Please design the standard upright for the walls of a ventilated equipment cabinet. It is welded between a bottom rail, whose top is 400 mm above the floor, and a top rail, whose underside is at 2670 mm. The rails are 30 mm deep and the post must be flush with them front and back.

Sheet panels fill the fields on both sides. They are held by M4 screws driven sideways into the post, 21 mm behind its outer face. Seen from outside, the right-hand panels need screws at 510, 920, 1170, 1580, 1830, 2240 and 2645 mm above the floor. The left-hand panels need them at 715, 1375, 2035 and 2405 mm.

Allow 500 N of roof load on each post. Keep it no wider than 35 mm in the wall's face. Volume is 330 a year, all alike, for a cleanroom.

The post must fit flush between 30 mm rails, take threads in both flanks and carry a light roof. A 30 × 30 × 2 mm S235 tube does all three. It is sawn to 2270 mm, drilled and threaded, then welded into its wall and powder coated with it.

Buckling is the load case. The tube's second moment of area, with its corners rounded, is 28 700 mm⁴, so a pin-ended post buckles at π² × 210 000 × 28 700 / 2270² ≈ 11.5 kN. The roof brings 0.5 kN.

The 2 mm wall gives an M4 thread nearly three turns, enough for a light panel screw at low torque. That saves 11 inserts a post.

There are seven threads in the right flank and four in the left, all 21 mm behind the face. No two lie at the same height, so screws from opposite sides can't meet inside the tube. I put the full pattern in every post, so that one drilled piece serves everywhere.

The model, in FreeCAD:

```python
"""Wall post."""

import FreeCAD as App
import Part
from FreeCAD import Vector

X = Vector(1, 0, 0)
HEIGHT = 2900
FLOOR_GAP = 60
CORNER = 50
BAR = 30
BAR_TUBE = (BAR, BAR, 2)
SKIRT, FASCIA = (FLOOR_GAP + CORNER, 340), (2730, HEIGHT - CORNER)
WALL = (SKIRT[1] + BAR, FASCIA[0] - BAR)
FIELD = (WALL[0] + BAR, WALL[1] - BAR)
ROW_PITCH = 660
ROWS = [(FIELD[0] + k * ROW_PITCH, min(FIELD[0] + (k + 1) * ROW_PITCH - BAR, FIELD[1])) for k in range(4)]


def size(span):
    return span[1] - span[0]


def middle(span):
    return (span[0] + span[1]) / 2


def grid(xs, ys, zs):
    return [Vector(x, y, z) for x in xs for y in ys for z in zs]


PANEL_SCREW_Y = 21
PANEL_SCREW_INSET = 110
LOW_PANEL_INSET = 25


def staggered(zs):
    """The heights of a tray's screws on its left and on its right edge. No two share an axis, so that it can't swivel."""
    if size(zs) < size(ROWS[0]):
        return [zs[1] - LOW_PANEL_INSET], [zs[0] + LOW_PANEL_INSET]
    return [zs[0] + PANEL_SCREW_INSET, zs[1] - PANEL_SCREW_INSET], [middle(zs)]


PANEL_SCREWS = [[z for row in ROWS for z in staggered(row)[edge]] for edge in (0, 1)]


def drill(shape, diameter, places, along, depth):
    return shape.cut([Part.makeCylinder(diameter / 2, depth, place, along) for place in places])


def tube(corner, width, depth, wall, length):
    outer = Part.makeBox(width, depth, length, corner)
    outer = outer.makeFillet(wall, [e for e in outer.Edges if e.BoundBox.ZLength > length / 2])
    inner = Part.makeBox(width - 2 * wall, depth - 2 * wall, length, corner + Vector(wall, wall, 0))
    return outer.cut(inner)


def upright(section, zs):
    """A tube along z with its outer face at y = 0."""
    return tube(Vector(-section[0] / 2, 0, zs[0]), *section, size(zs))


def panel_holes(shape, section, heights, y=PANEL_SCREW_Y, sides=(1, -1)):
    """heights: of the screws in the tube's +x wall, and in its -x wall."""
    for side in sides:
        shape = drill(shape, 4, grid([side * section[0] / 2], [y], heights[side < 0]), X * -side, section[2])
    return shape


def wall_post():
    return panel_holes(upright(BAR_TUBE, FIELD), BAR_TUBE, PANEL_SCREWS)


result = wall_post()
Part.show(result)
```
